In a body-powered prosthetic hand, a pair of pull bars swings through about 50 degrees on this small axle, 100,000 times in its life. Counted from the axle's middle, it turns in a 4.0 mm bore through an aluminium nose that reaches 3.05 mm to each side; the two steel bars, 1.5 mm thick with 3.0 mm holes, start at 3.15 mm and must stay square and fixed on it; and at 7.5 mm on each side hangs the hook of a tension spring of 1.1 mm wire that leans 4 degrees outward. With 10 kg in the hand each bar pulls with 176 N and each spring with 44 N, all the same way, in greased but sweaty surroundings, and 150 axles are needed a year.

The axle is round throughout and alike at both ends, so it is turned from 303, which cuts well and resists sweat better than hardened 420.

The middle is 3.95 mm thick and 6.3 mm long. It runs in the 4.0 mm bore and leaves 0.1 mm beside the nose on each side. All four pulls add up to 440 N, or 440 / (3.95 x 6.1) = 18 MPa on the aluminium.

Each bar is pressed onto a seat of 3.04 mm, 0.04 mm over its hole, up to the shoulder of the thick middle. The shoulder sets it square and at the right distance. Outside the seats the axle is 2.9 mm, so the bars slide on freely until the last 1.5 mm.

The springs hang in grooves 1.3 mm wide, cut down to a 2 mm core. The outer wall keeps the leaning hooks from walking off.

The shoulder is the weakest place: (176 x 0.75 + 44 x 4.35) / 2.76 mm³ is about 120 MPa.

The model, in CadQuery:

```python
"""Link axle."""

import cadquery as cq

TIGHT = 0.02
PLAY = 0.05  # comes off a turned shaft or sleeve
AXLE = 3
HEAVY_AXLE = 4
PLATE = 1.5
LOWER_BAR_X = 3.15
HOOK_D, HOOK_GROOVE, HOOK_X = 2, 1.3, 7.5  # core diameter, width and place of the grooves in which the springs hang


def shaft_profile(half):
    """A shaft that is alike at both ends, from the half above z = 0."""
    return [(0, -half[-1][1]), *((r, -z) for r, z in reversed(half)), *half, (0, half[-1][1])]


def bar_seat(collar_d, x):
    """A shoulder at x, the seat on which a bar is pressed up to it, and the lead-in to that seat."""
    r = AXLE / 2 + TIGHT
    return [(collar_d / 2, x), (r, x), (r, x + PLATE), (AXLE / 2 - PLAY, x + PLATE + 0.3)]


def link_axle_profile():
    r, low, high, end = AXLE / 2 - PLAY, HOOK_X - HOOK_GROOVE / 2, HOOK_X + HOOK_GROOVE / 2, HOOK_X + 2
    return shaft_profile([*bar_seat(HEAVY_AXLE - PLAY, LOWER_BAR_X), (r, low), (HOOK_D / 2, low), (HOOK_D / 2, high), (r, high), (r, end - 0.3), (r - 0.3, end)])


profile = link_axle_profile()

result = cq.Workplane("XZ").polyline(profile).close().revolve(360, (0, 0), (0, 1))
```
